This is the stick of a toy excavator's arm, between elbow and scoop. Measure from the elbow's axis. The elbow is a pin pushed into the stick's side at 0, and the scoop hangs on a second, parallel pin at 100 mm. Both pins are 7.6 mm tubes, 7.96 mm over three ribs, and must grip in the stick.

The scoop mustn't swing on its pin. It has a flat rail facing the stick, 5 mm from the pin's axis, which can be used to stop it.

A child poses the arm by hand. The elbow slips at about 0.12 N·m, so posing bends the stick with no more than that. The same piece should be useful in other models built on a 10 mm grid from 10 mm bars. One per kit, 50,000 a year, used wet.

A plain square bar does all of this. At 10 mm across, its flat side lies 5 mm from the pin's axis, against the scoop's rail, so the scoop can't turn. A round stick would let it swing.

With half a pitch beyond each pin, the length is 110 mm. I put holes at every 10 mm, eleven in all, though the arm uses only the first and the last; the others serve other models. They are 7.8 mm, so the pins' ribs are squeezed by 0.16 mm. One end has a socket for joining it lengthwise.

The weakest place is at a hole, where 1.1 mm is left on each side. The elbow's 120 N·mm on about 85 mm³ gives 1.4 MPa, which is little for ABS. The rod is injection moulded, drafted both ways from its middle, with a slide for the socket. Small triangular pockets thin the webs between the holes.

CAD program (FreeCAD, mm):

```python
"""Eleven-hole rod. x counts from the end at the elbow, so the elbow's axis is at x = 5 and the scoop's pin at x = 105; both run along z."""

import math

import FreeCAD as App
import Part
from FreeCAD import Vector

PITCH = 10
HALF = PITCH / 2
DRAFT = 0.6
HOLE_D = 7.8
HOLE_LAND, HOLE_FLARE = 2.4, 0.05  # straight to each side of the middle, then drafted
MOUTH_D, MOUTH_DEPTH, SOCKET_MOUTH = 8.5, 0.6, 0.3
LEAD_IN = 0.4
SOCKET_DEPTH = 8
CORE_OUT = [(-1.6, 3.95), (1.6, 3.95), (0, 1.6)]  # the triangle between two holes
CORE_OUT_DEPTH = 7
STICK_ROD = 11 * PITCH


def grid(length):
    """The hole positions along a bar."""
    return list(range(int(HALF), int(length), PITCH))


def outline(points):
    return Part.makePolygon(points + points[:1])


def bar(length, width=PITCH):
    """One pitch thick, drafted both ways from the parting line in its middle."""
    inset = HALF * math.tan(math.radians(DRAFT))
    side = width / 2
    half = Part.makeWedge(0, 0, -side, -side + inset, inset, length, HALF, side, side - inset, length - inset)
    upper = half.rotated(Vector(0, 0, 0), Vector(1, 0, 0), 90)
    lower = half.rotated(Vector(0, 0, 0), Vector(1, 0, 0), -90)
    return upper.fuse(lower).removeSplitter()


def hole_end(face, land):
    """The (radius, z) profile of a hole from the end of its land out through its mouth."""
    r, floor = HOLE_D / 2, face - MOUTH_DEPTH
    return [(r, land), (r + HOLE_FLARE, floor), (MOUTH_D / 2 - HOLE_FLARE, floor), (MOUTH_D / 2, face), (0, face)]


def through_holes(places):
    upper = hole_end(HALF, HOLE_LAND)
    profile = upper + [(r, -z) for r, z in upper[::-1]]
    face = Part.Face(outline([Vector(r, 0, z) for r, z in profile]))
    hole = face.revolve(Vector(0, 0, 0), Vector(0, 0, 1), 360)
    return [hole.translated(Vector(x, 0, 0)) for x in places]


def socket(end, depth=SOCKET_DEPTH):
    """A socket along x, sunk into the far end of a bar."""
    r = HOLE_D / 2
    profile = [(0, -depth), (r, -depth), (r, -SOCKET_MOUTH - LEAD_IN / 2), (r + LEAD_IN / 4, -SOCKET_MOUTH), (MOUTH_D / 2, -SOCKET_MOUTH), (MOUTH_D / 2, LEAD_IN), (0, LEAD_IN)]
    face = Part.Face(outline([Vector(end + x, 0, radius) for radius, x in profile]))
    return face.revolve(Vector(end, 0, 0), Vector(1, 0, 0), 360)


def drafted_pocket(triangle, depth):
    """A triangular pocket from z = 0 down, its sides drafted inwards."""
    a, b, c = [Vector(x, y, 0) for x, y in triangle]
    ab, bc, ca = (b - a).Length, (c - b).Length, (a - c).Length
    perimeter = ab + bc + ca
    centre = (a * bc + b * ca + c * ab) * (1 / perimeter)
    inradius = (b - a).cross(c - a).Length / perimeter
    scale = 1 - depth * math.tan(math.radians(DRAFT)) / inradius
    floor = [centre + (p - centre) * scale + Vector(0, 0, -depth) for p in (a, b, c)]
    return Part.makeLoft([outline([a, b, c]), outline(floor)], True, True)


def core_outs(webs):
    """Two triangular pockets in each web between neighbouring holes."""
    pocket = drafted_pocket(CORE_OUT, CORE_OUT_DEPTH)
    return [
        pocket.rotated(Vector(0, 0, 0), Vector(0, 0, 1), side).translated(Vector(x, 0, HALF))
        for x in webs
        for side in (0, 180)
    ]


def plain_rod(length):
    rod = bar(length)
    rod = rod.cut(through_holes(grid(length)))
    rod = rod.cut(core_outs([x + HALF for x in grid(length)[:-1]]))
    return rod.cut(socket(length))


result = plain_rod(STICK_ROD)
Part.show(result)
```
